A 5.9 kg battery on a sprayer's sheet deck must stay down when the wheels drop into ruts, which we count as 3 g, or 174 N upward. The pack is 130 mm across the hold-down, 195 mm long and 155 mm high, with pole caps that leave the middle 126 mm of its length free, and a 5 mm foam pad on top may be squeezed by 1.5 mm. M5 threads wait in the deck 84 mm to each side of the pack's middle, the air is damp, and 200 hold-downs are needed a year.

A plain hoop over the pack is enough, bent from 40 × 1.5 mm strip in S235 and zinc plated against the damp. At 40 mm wide it stays well inside the 126 mm between the pole caps.

The inside is 131 mm wide, 0.5 mm clear of the pack on each side. It is 158.5 mm high: pack plus pad, less the 1.5 mm squeeze. Screwing the feet down flat therefore sets the pressure on the foam, with nothing to adjust.

The feet reach 93 mm from the middle and have 5.5 mm holes at 84 mm. Each bends between screw and upright. With 87 N on a 17.75 mm lever and the 12.9 mm³ of section that the hole leaves, the stress is 119 MPa, about half of the yield strength of 235 MPa.

The weak point is the top, which bows up between uprights 132.5 mm apart. The pad spreads the 174 N over 110 mm of it. If the corners gave no help, the middle would carry 87 N × (66.25 − 27.5) mm = 3370 N mm, which is 225 MPa on 15 mm³ of section, just under yield. The corners are bent from the same strip and take part of that moment, so the top holds.

The model, in FreeCAD:

```python
"""Battery strap."""

import math
import FreeCAD as App
import Part
from FreeCAD import Vector

CLEAR = {3: 3.4, 4: 4.5, 5: 5.5, 6: 6.6, 8: 9, 10: 11}  # ISO 273
DECK_T = 1.5
DECK_BEND = 1.5
BATTERY = (195, 130, 155)
BATTERY_STRAP = 40
STRAP_FOOT = 28
BATTERY_SCREW = BATTERY[1] / 2 + 19
BATTERY_PLAY = 0.5
BATTERY_PAD, PAD_SQUEEZE = (BATTERY_STRAP, 110, 5), 1.5


def flat(points):
    """A closed outline of (x, y, corner radius)."""
    corners = [Vector(p[0], p[1], 0) for p in points]
    bends = []
    for i, corner in enumerate(corners):
        r = points[i][2]
        if not r:
            bends.append([corner])
            continue
        a = (corners[i - 1] - corner).normalize()
        b = (corners[(i + 1) % len(corners)] - corner).normalize()
        half = a.getAngle(b) / 2
        start = corner + a * (r / math.tan(half))
        middle = corner + (a + b).normalize() * (r / math.sin(half) - r)
        end = corner + b * (r / math.tan(half))
        bends.append([start, middle, end])
    edges = []
    for bend, following in zip(bends, [*bends[1:], bends[0]]):
        if len(bend) == 3:
            edges.append(Part.Arc(*bend).toShape())
        edges.append(Part.LineSegment(bend[-1], following[0]).toShape())
    return Part.Face(Part.Wire(edges))


def moved_in(points, by):
    """An open line of (x, y, corner radius), moved to its left; its ends stay on their own squares."""
    ways = [Vector(b[0] - a[0], b[1] - a[1], 0).normalize() for a, b in zip(points, points[1:])]
    line = []
    for p, a, b in zip(points, [ways[0], *ways], [*ways, ways[-1]]):
        shift = Vector(-a.y - b.y, a.x + b.x, 0) * (by / (1 + a.dot(b)))
        line.append((p[0] + shift.x, p[1] + shift.y, p[2] and p[2] - by * math.copysign(1, a.cross(b).z)))
    return line


def folded(points, thickness, plane):
    """The section of a bent sheet: its face is the line of points, and the metal lies to the left."""
    section = flat([*points, *moved_in(points, thickness)[::-1]])
    return section.transformed(plane.toMatrix())


def battery_strap_line():
    inside, foot, top = BATTERY[1] / 2 + BATTERY_PLAY, BATTERY[1] / 2 + STRAP_FOOT, BATTERY[2] + BATTERY_PAD[2] - PAD_SQUEEZE
    return [(-foot, 0, 0), (-inside, 0, DECK_BEND + DECK_T), (-inside, top, DECK_BEND), (inside, top, DECK_BEND), (inside, 0, DECK_BEND + DECK_T), (foot, 0, 0)]


side = App.Placement(Vector(0, -BATTERY_STRAP / 2, 0), App.Rotation(Vector(1, 0, 0), 90))
strap = folded(battery_strap_line(), DECK_T, side).extrude(Vector(0, BATTERY_STRAP, 0))
for x in (-BATTERY_SCREW, BATTERY_SCREW):
    strap = strap.cut(Part.makeCylinder(CLEAR[5] / 2, 2 * DECK_T, Vector(x, 0, -DECK_T / 2)))

result = strap
Part.show(result)
```
